- Supports the exit end of a stamping die's base plate, which is 1,180 mm wide, at 245 mm above the press bolster.
- Datum: die centre line, bolster surface, and the plate's exit face, with which the support's outer face is flush. Right and left are as seen along the feed, toward the exit.
- Scrap falls through the plate from 194 to 272 mm right of centre, and from 166 to 272 mm left. Both openings reach inward from 18 mm inside the exit face, so scrap lands on the support and must slide off.
- A sensor cable with a plug 16 mm across passes through, 50 mm right of centre and 205 mm up.
- The die's centre is marked on the plate's end by a groove 8 mm wide and 2 mm deep, to be continued downward.
- Six M20 screws come down through the plate, 110, 448 and 560 mm to each side of centre and 27.5 mm inside the exit face. They reach 30 mm into the support.
- Load: 450 kN downward from the last cutting station.
- Oily surroundings. One a year.

The plate needs a straight wall under its end, with gaps where scrap comes down. A bar of S235, milled to 1,180 x 245 x 55 mm, does this cheaply; nothing but falling scrap rubs on it, so a harder steel would gain little.

Two notches, 78 and 106 mm wide, match the scrap openings. Each floor is a ridge 85 mm above the bolster that falls at 45 degrees to both faces, so scrap and oil cannot settle. The last cutting station stands mostly over the 360 mm between the notches, where the cable hole leaves 340 x 55 mm of steel. Less the two screw holes there, all 450 kN gives about 25 MPa, far below the 215 MPa at which S235 of this thickness yields.

The cable hole is 20 mm, which passes the 16 mm plug. The cable bends round both its rims, which would chafe it if left sharp, so each has a 1 mm bevel. The centre groove runs down the whole outer face. Six M20 threads in the top take screws from the plate, so no head lies in the scrap space. The long square edges are broken by 0.5 mm for handling.

The model, in build123d:

```python
"""Exit parallel.

x runs to the right of the die's centre line, y along the feed from the middle of the thickness, z up from the bolster.
The outer face, flush with the plate's exit face, is at y = 27.5.
"""

from math import copysign, sqrt
from build123d import *


def namedtuple(name, fields, defaults=()):
    """A kind of tuple whose items have names; the last of them may have defaults."""
    names = fields.split()
    spare = dict(zip(names[-len(defaults):], defaults))

    def make(*values, **more):
        row = spare | dict(zip(names, values)) | more
        return kind(row[key] for key in names)

    def replace(self, **more):
        return make(**(dict(zip(names, self)) | more))

    items = {key: property(lambda self, k=k: self[k]) for k, key in enumerate(names)}
    kind = type(name, (tuple,), {"_replace": replace, **items})
    return make


Thread = namedtuple("Thread", "pitch clear bore head key")
METRIC = {
    5: Thread(0.8, 5.5, 10, 8.5, 4), 6: Thread(1, 6.6, 11, 10, 5), 8: Thread(1.25, 9, 15, 13, 6),
    10: Thread(1.5, 11, 18, 16, 8), 12: Thread(1.75, 13.5, 20, 18, 10), 16: Thread(2, 17.5, 26, 24, 14),
    20: Thread(2.5, 22, 33, 30, 17), 30: Thread(3.5, 33, 48, 45, 22),
}
TAP_DRILL = {5: 4.2, 6: 5, 8: 6.8, 10: 8.5, 12: 10.2, 16: 14, 20: 17.5, 30: 26.5}
Fix = namedtuple("Fix", "size length seat screws dowel dowels", defaults=(0, ()))
DOWEL_LENGTH, DOWEL_ROOM = {4: 12, 8: 24, 10: 30, 12: 40, 20: 60}, 3
EDGE_BREAK = 0.5  # on the square outside edges
HANGING = (Align.CENTER, Align.CENTER, Align.MAX)
FLIP = Rot(180, 0, 0)
SIDES = (1, -1)


def both(points):
    """The points and their mirror images across the centre line."""
    return [(side * x, y) for side in SIDES for x, y in points]


def along(*ys, x=0):
    return [(x, y) for y in ys]


def span(x0, x1, y0, y1):
    return [(x0, y0), (x1, y0), (x1, y1), (x0, y1)]


LENGTH = 4000
WIDTH = 1180
PARALLEL_H = 245
EDGE = WIDTH / 2
PITCH, FIRST_STATION = 330, 1220
STATION = [FIRST_STATION + k * PITCH for k in range(9)]
STRIP_EDGE = 260
COIL_LEFT_EDGE = 284
Parallel = namedtuple("Parallel", "thick ys screws dowels feet width", defaults=((), False, WIDTH))
END_PARALLEL = Parallel(55, (27.5,), [(560, 0), (448, 0), (110, 0)])
PARALLELS = {
    "End parallel": END_PARALLEL,
    "Exit parallel": END_PARALLEL._replace(ys=(LENGTH - END_PARALLEL.thick / 2,)),
    "Thin parallel": Parallel(50, (265,), [(558, 0), (417, 0), (110, 0)]),
    "Trim parallel": Parallel(55, (815,), [(500, 0), (433, 0), (110, 0)]),
    "Draw parallel": Parallel(65, (1238,), [(538, 0), (474, 0), (110, 0)]),
    "Fork parallel": Parallel(65, (1810, 2818), [(550, 0), (413, 0), (110, 0)]),
    "Form parallel": Parallel(65, (2050, 3142), [(560, 0), (485, 0), (190, 0)]),
    "Restrike parallel": Parallel(65, (STATION[3],), [(240, 0)], width=560),  # takes the heaviest blow straight to the bolster
    "Entry foot": Parallel(85, (512,), [(557, -16), (478, 22), (110, 0)], [(170, 0)], True),
    "Middle foot": Parallel(85, (1512, 2512), [(556, -16), (478, -16), (483, 22), (178, -16)], [(517, -16)], True),
    "Exit foot": Parallel(85, (3512,), [(560, 22), (470, -16), (437, 22), (215, 0)], [(476, 22)], True),
}
PARALLEL_FIX = {name: Fix(20, 90, 60, both(p.screws), 20, both(p.dowels)) for name, p in PARALLELS.items()}
FOOT_OUT, FOOT_T, FOOT_FILLET = 112, 55, 12
FOOT_SLOT, FOOT_SLOT_DEPTH = 28, 85  # for the M24 bolts of T-slot 28, ISO 299
RELIEF_DEPTH, RELIEF_LEAST = 160, 50
CENTRE_MARK_W, CENTRE_MARK_DEPTH = 8, 2
CENTRE_MARKS = ([span(x - CENTRE_MARK_DEPTH, x + CENTRE_MARK_DEPTH, (LENGTH - CENTRE_MARK_W) / 2, (LENGTH + CENTRE_MARK_W) / 2) for x in (EDGE, -EDGE)]
                + [span(-CENTRE_MARK_W / 2, CENTRE_MARK_W / 2, y - CENTRE_MARK_DEPTH, y + CENTRE_MARK_DEPTH) for y in (0, LENGTH)])
WASHER_D = 60
ENTRY_POSTS = [(side * 345, y, turn) for side in SIDES for y, turn in ((118, 0), (850, 180))]
RAIL_POSTS = [(345, 1035, 180), (258, 1645, 0), (345, 1943, 180), (258, 2145, 0), (345, 2560, 0), (258, 3005, 0), (345, 3335, 180)]
TABLE_POSTS = [(15, 3478, 180), (105, 3590, 0)]
ENTRY_SPRINGS = both(along(207, 765, x=349)) + [(0, 805)]
RAIL_SPRINGS = [(286, 1030), (334, 1582), (286, 1972), (334, 2163), (286, 2584), (344, 2870), (344, 3440)]
TABLE_SPRINGS = along(3459, 3565, x=235)
SCRAP_PLAY = 3
WAY_LEAST = 16
BACK_RELIEF = 1
PILOT_X = 242
PILOT_D = 10
FIRST_PILOT_Y = 105
RIBBON_W, STEM_HALF, TIE_FROM, TIE_TO, TIE_CUT, CARRIER_EDGE = 12, 11, 88, 100, 10, 230
BlankEnd = namedtuple("BlankEnd", "crown corner slot")
BLANK_ENDS = {1: BlankEnd(220, 206, 6), -1: BlankEnd(198, 198, 10)}
Trim = namedtuple("Trim", "y length before cuts screws dowels")
TRIMS = {
    "Middle": Trim(227, 138, 3, [("inner", -60, 54)],
                   (along(-45, 45, x=248), along(-45, 45, x=240)), (along(-20, 20, x=248), along(-20, 20, x=240))),
    "Long": Trim(405, 174, 3, [("corner", TIE_TO, PITCH - TIE_TO), ("across", TIE_TO, TIE_TO + TIE_CUT),
                               ("across", PITCH - TIE_TO - TIE_CUT, PITCH - TIE_TO), ("outer", PITCH - TIE_TO - TIE_CUT, PITCH - TIE_FROM)],
                 ([(256, -40), (200, 72)], [(246, -73), (200, 72)]), ([(256, -12), (264, 42)], [(245, -20), (246, 70)])),
    "Short": Trim(617, 114, 2, [("inner", 48, TIE_FROM), ("outer", STEM_HALF, 103)],
                  ([(200, -38), (263, 30)], [(200, -38), (250, -20)]), ([(200, 20), (263, -30)], [(252, -44), (245, 40)])),
    "Last": Trim(866, 174, 1, [("inner", -TIE_FROM, -54), ("outer", -94, -STEM_HALF)],
                 ([(263, -62), (200, 62)], [(200, -8), (225, 62)]), ([(263, -20), (200, 30)], [(245, -70), (200, 30)])),
}
FEED_NOTCH, FEED_SLOT = (-275, 115, 30, 12), (-265, 106, 10, 30)
EDGE_TRIMS = {"Long": (342, 425), "Short": (620, 674), "Last": (779, 953)}
TRIM_STEELS = {f"{size} {kind} steel": (size, side) for size in TRIMS for side, kind in zip(SIDES, ("side", "edge"))}
SLIT_Y = FIRST_STATION - 1.5 * PITCH
SLIT = [(-212, -140, -18, 8), (-150, 64, -8, 8), (54, 184, -5, 5), (174, 200, -8, 8), (190, 212, -18, 8)]
FirstSteel = namedtuple("FirstSteel", "outline fix openings")
FIRST_STEELS = {
    "Corner steel": FirstSteel([(122, 25), (240, 25), (278, 63), (278, 138), (243, 138), (122, 98)],
                               Fix(10, 30, 15, [(200, 41), (140, 80), (262, 122)], 8, [(150, 45), (258, 76)]),
                               [(202, 74, 24, 18), (PILOT_X, FIRST_PILOT_Y, PILOT_D, PILOT_D)]),
    "Notch steel": FirstSteel([(-200, 25), (-102, 25), (-102, 108), (-200, 108)],
                              Fix(10, 30, 15, [(-118, 42), (-182, 42)], 8, [(-160, 46), (-114, 92)]), [(-163, 74, 46, 18)]),
    "Pilot steel": FirstSteel([(-287, 25), (-224, 25), (-224, 138), (-287, 138)],
                              Fix(10, 30, 15, [(-270, 42), (-240, 72)], 8, [(-272, 70), (-236, 127)]),
                              [FEED_NOTCH, FEED_SLOT, (-PILOT_X, FIRST_PILOT_Y, PILOT_D, PILOT_D)]),
}
SHELL_LEFT = -170
Band = namedtuple("Band", "start end radius")
WAIST = Band(43, 72, 84)
OVAL_X = 121
FLANK_SEAT = 102
FLANK_WAY = (-208, 213, STATION[1] + FLANK_SEAT, STATION[2] - FLANK_SEAT)  # from and to across, from and to along
TRIM_RIGHT = 198
END_STEEL_T = 26
END_STEEL_OVER = 4
CUTOFF_LEFT = SHELL_LEFT + END_STEEL_T
CUTOFF_RIGHT = TRIM_RIGHT - END_STEEL_T
END_STEELS = {"Tail steel": (CUTOFF_RIGHT, TRIM_RIGHT), "Flange steel": (CUTOFF_LEFT, SHELL_LEFT)}  # x of back and cutting face
CROWN_HOLE_X = 14
SLUG_WAYS = {4: (CROWN_HOLE_X, 0, 30, 26), 6: (OVAL_X, 0, 30, 50)}  # by station
Cam = namedtuple("Cam", "x radius turn width plate plate_x punch_x")
CAMS = {"Side": Cam(58, WAIST.radius, 0, 120, 110, 0, 10), "Neck": Cam(-139, 86.5, -30, 92, 75, -4, -24)}
SIDE_HOLE_Z = 14
DROP_BEHIND = 25
DROP_WAY_D = 14
CARRIER_Y = 3710
CARRIER_CUTS = (-85, 55)
SLUG_WAY_IN, EXIT_WAY_OUT, EXIT_WAY_FROM, EXIT_WAY_TO = 194, 272, 3745, 3982
HOLDER_PIN_AT = (331, 38)
EXIT_SENSOR_X = 50
CABLE_WAY_D = 20
CABLE_WAY_Z = 205
CABLE_WAY_BEVEL = 1


def spots(places, points):
    return [at * Pos(x, y) for at in places for x, y in points]


def wall(origin, normal):
    """A place on an upright face: z out of it, y up."""
    return Plane(origin, x_dir=Vector(0, 0, 1).cross(Vector(normal)), z_dir=normal).location


ALL_POSTS = ENTRY_POSTS + [(side * x, y, turn) for side in SIDES for x, y, turn in RAIL_POSTS] + TABLE_POSTS
ALL_LIFT_SPRINGS = ENTRY_SPRINGS + both(RAIL_SPRINGS) + TABLE_SPRINGS
HOLDER_PINS = [(x, y + STATION[0]) for x, y in both([HOLDER_PIN_AT])]
BUSHES = [(x, y) for x, y, _ in ALL_POSTS] + HOLDER_PINS
CABLE_WAY_PLACE = wall((EXIT_SENSOR_X, END_PARALLEL.thick / 2, CABLE_WAY_Z), (0, 1, 0))
SIDE_HOLES = [Location((cam.x, -sqrt(cam.radius ** 2 - SIDE_HOLE_Z ** 2), SIDE_HOLE_Z), (0, 0, cam.turn)) for cam in CAMS.values()]
DROPS = [tuple(at.position)[:2] for at in spots(SIDE_HOLES, [(0, DROP_BEHIND)])]


def middle_and_size(x0, x1, y0, y1):
    return (x0 + x1) / 2, (y0 + y1) / 2, abs(x1 - x0), abs(y1 - y0)


def slots(spans, side=1, y=0):
    """Openings (x, y, width, length) from their limits across and along."""
    return [middle_and_size(side * x0, side * x1, y + y0, y + y1) for x0, x1, y0, y1 in spans]


def widened(rows, play=SCRAP_PLAY):
    return [(x, y, w + 2 * play, l + 2 * play) for x, y, w, l in rows]


def lanes(side):
    """From and to across, of each kind of cut at one end of the blank."""
    crown, corner, slot = BLANK_ENDS[side]
    ribbon = crown + slot + RIBBON_W
    return {"inner": (crown, crown + slot), "outer": (ribbon, ribbon + slot), "corner": (corner, CARRIER_EDGE), "across": (corner, ribbon + slot)}


def steel_slots(size, side, y=0, **wider):
    """A side steel's openings. The ribbons' ends need no cuts of their own where they lie within the corner's."""
    trim, across = TRIMS[size], lanes(side) | wider
    cuts = [(*across[lane], y0, y1) for lane, y0, y1 in trim.cuts if lane != "across" or across[lane] != across["corner"]]
    return slots(cuts, side, FIRST_STATION - trim.before * PITCH - trim.y + y)


def steel_ways(size, side):
    """The ways under a side steel; two slots that lie side by side share one."""
    trim, across = TRIMS[size], lanes(side)
    shared = {"inner": (across["inner"][0], across["outer"][1])} if len(trim.cuts) > 1 else {}
    more = WAY_LEAST - BLANK_ENDS[side].slot
    return [(x, y, w + (2 * SCRAP_PLAY if size == "Long" and w > WAY_LEAST else more), l + 2 * SCRAP_PLAY)
            for x, y, w, l in steel_slots(size, side, trim.y, **shared)]


def around(rows):
    """One opening that takes in all of these."""
    xs, ys = ([row[k] + side * row[k + 2] / 2 for row in rows for side in SIDES] for k in (0, 1))
    return middle_and_size(min(xs), max(xs), min(ys), max(ys))


def exit_ways(face):
    """Beside an end steel's cutting face: the way of the carrier, widened where the shell's end needs it."""
    inner, carrier = abs(face) - END_STEEL_OVER, (SLUG_WAY_IN, EXIT_WAY_OUT, CARRIER_Y + CARRIER_CUTS[0] - SCRAP_PLAY, EXIT_WAY_TO)
    return slots([carrier, (inner, EXIT_WAY_OUT, EXIT_WAY_FROM, EXIT_WAY_TO)] if inner < SLUG_WAY_IN else [carrier], copysign(1, face))


CUT_OPENINGS = slots(SLIT, y=SLIT_Y) + [row for steel in FIRST_STEELS.values() for row in steel.openings]
EDGE_SCRAP = {size: middle_and_size(*(BACK_RELIEF - SCRAP_PLAY - x for x in (COIL_LEFT_EDGE, STRIP_EDGE)), *ends)
              for size, ends in (EDGE_TRIMS | {"Long": (EDGE_TRIMS["Long"][0], FEED_NOTCH[1] - FEED_NOTCH[3] / 2 + PITCH)}).items()}
SIDE_WAYS = [steel_ways(size, side) + widened([EDGE_SCRAP[size]] if side < 0 and size in EDGE_SCRAP else []) for size, side in TRIM_STEELS.values()]
PLATE_WAYS = (widened(widened(CUT_OPENINGS) + [around(rows) for rows in SIDE_WAYS], 2 * BACK_RELIEF) + [middle_and_size(*FLANK_WAY)]
              + [row for _, face in END_STEELS.values() for row in exit_ways(face)]
              + widened([(x, STATION[k], w, l) for k, (x, _, w, l) in SLUG_WAYS.items()] + [(x, y + STATION[6], DROP_WAY_D, DROP_WAY_D) for x, y in DROPS]))
UNDER_PLATE = [(x, y, WASHER_D + 10, WASHER_D + 10) for x, y in BUSHES] + [(x, y, 100, 30) for x, y in ALL_LIFT_SPRINGS] + PLATE_WAYS


def hollow(floor, depth, root):
    """The room over a pocket's floor, with a radius where floor and wall meet."""
    with BuildPart() as room:
        raise_up(floor, depth)
        if root:
            fillet(room.edges().group_by(Axis.Z)[0], root)
    return room.part


def sink(places, shape, depth, root=0):
    """A pocket of that shape under each place."""
    room = Pos(0, 0, -depth) * hollow(shape, depth, root)
    with Locations(*places):
        add(room, mode=Mode.SUBTRACT)


def bores(places, d, depth, root=0):
    if places:
        sink(places, openings([(0, 0, d, d)], 0), depth, root)


def thread_room(size, engaged):
    """Threaded two pitches deeper than the screw goes, drilled three pitches deeper again."""
    pitch = METRIC[size].pitch
    with BuildPart() as room:
        Cylinder(size / 2, engaged + 2 * pitch, align=HANGING)
        Cylinder(TAP_DRILL[size] / 2, engaged + 5 * pitch, align=HANGING)
    return room.part


def dowel_depth(d):
    return DOWEL_LENGTH[d] / 2 + DOWEL_ROOM


def seats(fixings):
    """The tapped and reamed holes that a host has for (fix, places) pairs."""
    rooms = []
    for fix, places in fixings:
        thread = thread_room(fix.size, fix.length - fix.seat)
        rooms += [at * thread for at in spots(places, fix.screws)]
        if fix.dowels:
            reamed = FLIP * hollow(openings([(0, 0, fix.dowel, fix.dowel)], 0), dowel_depth(fix.dowel), 0)
            rooms += [at * reamed for at in spots(places, fix.dowels)]
    add(rooms, mode=Mode.SUBTRACT)


def outline(points, radius=0):
    with BuildSketch() as shape:
        with BuildLine():
            Polyline(*points, close=True)
        make_face()
        if radius:
            fillet(shape.vertices(), radius)
    return shape.sketch


def openings(rows, radius):
    """Rounded openings (x, y, width, length); one as long as it is wide is round."""
    with BuildSketch() as shape:
        for x, y, w, l in rows:
            with Locations((x, y)):
                Circle(w / 2) if w == l else RectangleRounded(w, l, radius)
    return shape.sketch


def raise_up(sketch, height, z=0, mode=Mode.ADD):
    extrude(Pos(0, 0, z) * sketch, height, dir=(0, 0, 1), mode=mode)


def cut_up(sketch, height, z=0):
    raise_up(sketch, height, z, Mode.SUBTRACT)


def run_x(points, x0, x1, mode=Mode.SUBTRACT, radius=0):
    """A section of (y, z) points carried along x."""
    extrude(Plane.YZ.offset(x0) * outline(points, radius), x1 - x0, dir=(1, 0, 0), mode=mode)


def edge_breaks(blank):
    """What a chamfer mill takes off each square outside edge of a blank: the corners of its section, and its run along the edge."""
    normals = {}
    for axis in (Axis.X, Axis.Y, Axis.Z):
        for face in blank.faces().filter_by(axis):
            for edge in face.edges():
                normals.setdefault(edge, []).append(face.normal_at())
    square, reach = [(edge, *pair) for edge, pair in normals.items() if len(pair) == 2 and edge.length > 5], EDGE_BREAK + 1
    return [([edge @ 0 + corner for corner in (u - v * reach, v - u * reach, u + v)], edge @ 1 - edge @ 0)
            for edge, u, v in square if not blank.is_inside(edge.center() + (u - v) * EDGE_BREAK)]


def add_deburred(blank):
    """The blank, with its square edges broken."""
    add(blank)
    add([Solid.extrude(Face(Wire.make_polygon(section)), run) for section, run in edge_breaks(blank)], mode=Mode.SUBTRACT)


def reliefs(row):
    """From and to of each notch that a parallel needs; near neighbours run together."""
    spans = []
    for x0, x1 in sorted((x - max(w, RELIEF_LEAST) / 2, x + max(w, RELIEF_LEAST) / 2)
                         for x, y, w, l in UNDER_PLATE for at in row.ys if abs(y - at) < (row.thick + l) / 2 - 5):
        if spans and x0 < spans[-1][1] + 25:
            spans[-1][1] = max(x1, spans[-1][1])
        else:
            spans.append([x0, x1])
    return spans


def parallel_outline(row):
    with BuildSketch() as side_view:
        Rectangle(row.width, PARALLEL_H, align=(Align.CENTER, Align.MIN))
        if row.feet:
            Rectangle(WIDTH + 2 * FOOT_OUT, FOOT_T, align=(Align.CENTER, Align.MIN))
            fillet([v for v in side_view.vertices() if abs(v.Y - FOOT_T) < 1 and abs(v.X) < EDGE + 1], FOOT_FILLET)
    return side_view.sketch


def centre_marks(row):
    """The marks of the plate's end faces run on down the parallels that are flush with them."""
    return [[(x, y - at) for x, y in mark] for mark in CENTRE_MARKS for at in row.ys if any(abs(y - at) < row.thick / 2 for _, y in mark)]


def parallel_blank(row):
    with BuildPart() as p:
        extrude(Plane.XZ * parallel_outline(row), row.thick / 2, both=True)
        if row.feet:
            with BuildSketch():
                with Locations(*both([(EDGE + FOOT_OUT, 0)])):
                    SlotOverall(2 * FOOT_SLOT_DEPTH, FOOT_SLOT)
            extrude(amount=FOOT_T, mode=Mode.SUBTRACT)
        # a ridge in each notch sheds scrap and oil
        half, ridge = row.thick / 2, PARALLEL_H - RELIEF_DEPTH
        for x0, x1 in reliefs(row):
            run_x([(-half, ridge - half), (0, ridge), (half, ridge - half), (half, PARALLEL_H), (-half, PARALLEL_H)], x0, x1)
    return p.part


def parallel(name):
    row = PARALLELS[name]
    with BuildPart() as p:
        add_deburred(parallel_blank(row))
        for mark in centre_marks(row):
            cut_up(outline(mark), PARALLEL_H)
        seats([(PARALLEL_FIX[name], [Pos(0, 0, PARALLEL_H)])])
    return p.part


with BuildPart() as p:
    add(parallel("Exit parallel"))
    bores([CABLE_WAY_PLACE], CABLE_WAY_D, END_PARALLEL.thick)
    rims = p.edges().filter_by(GeomType.CIRCLE).sort_by(Axis.Y)
    chamfer([rims[0], rims[-1]], CABLE_WAY_BEVEL)  # the cable bends round both rims of its hole

result = p.part
```
